- Holds the leads and their conduit in the frame side of a drone's arm hinge, so that no pull reaches the terminals.
- Datum: centre of the joint face, depth inward. The opening is 30 mm across for 7 mm, then 26 mm to the back of the 18 mm wall, with free space behind to 45 mm.
- A pocket across the opening, 50.6 mm long, 10.6 mm wide and 6 mm deep, has M3 threads 20 mm above and below centre.
- Leads: two of 7.5 mm, 7.6 mm apart, and one of 4 mm beside them. Their lugs, 13 mm wide, go through first.
- Conduit: 21.2 mm outside; its grooves take a 1.2 mm rib down to 18.5 mm. It ends 18 mm deep and bends at the face.
- Pull: 26 N from a shock cord.
- Everything stays below the face.
- 400 hinges a year.

Lugs wider than their leads rule out a closed ring, so the clamp is split lengthwise. Both halves are the same piece, one turned over, which means one print file and no wrong pairing.

The frame's bore does the clamping. The halves are closed round the leads and pushed in from the face; the bore keeps them shut, and one M3 screw through each half's ear holds them in. The ears lie in the pocket, 3 mm under the face.

From 18 to 34 mm deep, the lanes are 6.3 mm wide for the 7.5 mm leads. The halves spread by the 0.4 mm of play in the bore, so about 0.8 mm of squeeze stays where the bore ends, 18 mm deep. Behind it nothing keeps the halves shut: they can tip on its edge until they stand 0.76 mm apart at the far end, where 0.44 mm of squeeze is left; lanes of 6.7 mm would keep only 0.04 mm there. Along the split the two power lanes measure 15.1 mm, as much as their leads side by side: with round ends about the leads' centres they would be 0.6 mm short at each end, and the split would nip the leads. The hold is to be tested. A rib in one groove holds the conduit, and a 12 mm radius at the mouth lets it bend.

Lanes, rib and flare lie open at the split, where a cutter reaches them in one set-up, but the round outside and the ear's screw hole need two more. Printing makes all of it in one.

The model, in build123d:

```python
"""Lead clamp."""

import math
from functools import cache
from build123d import *

ARM_LEAD_D, SIGNAL_D, POWER_LANE, SIGNAL_LANE = 7.5, 4, (0, 3.8), (-4.3, 0)  # in the conduit
CONDUIT_D = 21.2
CONDUIT_SEAT = 18
CONDUIT_RIB = (18.5, 13, 1.2)
LEAD_BORE = 26
LEAD_BUSH_D = 30
LEAD_BUSH_L = 7
LEAD_LIP_R = 12
LEAD_CLAMP_L = 34
LEAD_SQUEEZE = 0.4
CLAMP_EAR = (10, 3)
CLAMP_EAR_Z = 20
CLAMP_SEAT = 6
CLAMP_PLAY = 0.4  # the leads press the halves apart by this where the bore ends, and by nearly twice as much at the far end
CLEAR = {3: 3.4, 4: 4.5, 5: 5.5, 6: 6.6, 8: 9, 10: 11}
ON_FLOOR = (Align.CENTER, Align.CENTER, Align.MIN)
CUT = Mode.SUBTRACT


def rod(d, z0, z1, at=((0, 0),), on=Plane.XY, mode=Mode.ADD):
    with Locations(*[Location(on) * Pos(x, y, min(z0, z1)) for x, y in at]):
        Cylinder(d / 2, abs(z1 - z0), align=ON_FLOOR, mode=mode)


def bore(d, z0, z1, at=((0, 0),), on=Plane.XY):
    rod(d, z0, z1, at, on, CUT)


def slab(x0, x1, y0, y1, z0, z1, r=0, on=Plane.XY, mode=Mode.ADD):
    with BuildSketch(on.offset(min(z0, z1)), mode=Mode.PRIVATE) as plan:
        with Locations(((x0 + x1) / 2, (y0 + y1) / 2)):
            RectangleRounded(abs(x1 - x0), abs(y1 - y0), r) if r else Rectangle(abs(x1 - x0), abs(y1 - y0))
    extrude(plan.sketch, abs(z1 - z0), dir=on.z_dir, mode=mode)


CLAMP_SCREWS = [(0, CLAMP_EAR_Z), (0, -CLAMP_EAR_Z)]


def bell_mouth(d, way):
    """Flares a bore along x toward the joint face; way is the side of that face that the piece lies on."""
    lip = LEAD_BUSH_L - 1
    with BuildSketch(mode=Mode.PRIVATE) as flare:
        with BuildLine():
            arc = CenterArc((way * lip, d / 2 + LEAD_LIP_R), LEAD_LIP_R, -90, -way * math.degrees(math.asin(lip / LEAD_LIP_R)))
            Polyline(arc @ 1, (0, 0), (way * lip, 0), arc @ 0)
        make_face()
    revolve(flare.sketch, Axis.X, mode=CUT)


@cache
def make_lead_clamp():
    """One of two like halves. They are laid round conduit and leads once the lugs are through the open bore, and pushed in from the joint face: the bore shuts them, and a screw holds each."""
    (ear_w, ear_t), (rib_d, rib_x, rib_w), ear_x = CLAMP_EAR, CONDUIT_RIB, -CLAMP_SEAT
    with BuildPart() as half:
        rod(LEAD_BORE - CLAMP_PLAY, -LEAD_CLAMP_L, -LEAD_BUSH_L, on=Plane.YZ)
        chamfer(half.edges().group_by(Axis.X)[0], 1.5)
        rod(LEAD_BUSH_D - 2 * CLAMP_PLAY, -LEAD_BUSH_L, -0.3, on=Plane.YZ)
        slab(-LEAD_CLAMP_L, 0, -LEAD_BUSH_D, 0, -LEAD_BUSH_D, LEAD_BUSH_D, mode=CUT)
        slab(-ear_w / 2, ear_w / 2, LEAD_BUSH_D / 2, CLAMP_EAR_Z + ear_w / 2, ear_x, ear_x + ear_t, 4.5, Plane.YZ)
        slab(0, ear_w / 2, LEAD_BORE / 2, CLAMP_EAR_Z, ear_x, ear_x + ear_t, on=Plane.YZ)
        bore(CLEAR[3], ear_x, 0, CLAMP_SCREWS[:1], Plane.YZ)
        bore(CONDUIT_D, rib_w / 2 - rib_x, 0, on=Plane.YZ)
        bore(rib_d, -CONDUIT_SEAT, 0, on=Plane.YZ)
        bore(CONDUIT_D, -CONDUIT_SEAT, -rib_x - rib_w / 2, on=Plane.YZ)
        bell_mouth(CONDUIT_D, -1)
        with BuildSketch(Plane.YZ.offset(-LEAD_CLAMP_L)):  # it grips the leads, so that no pull reaches their terminals
            SlotOverall(2 * POWER_LANE[1] + ARM_LEAD_D, ARM_LEAD_D - LEAD_SQUEEZE - 2 * CLAMP_PLAY, rotation=90)  # as long as both leads, so that the split doesn't nip them
            SlotCenterToCenter(-2 * SIGNAL_LANE[0], SIGNAL_D - LEAD_SQUEEZE / 2)
        extrude(amount=LEAD_CLAMP_L, mode=CUT)
    return half.part


result = make_lead_clamp()
```
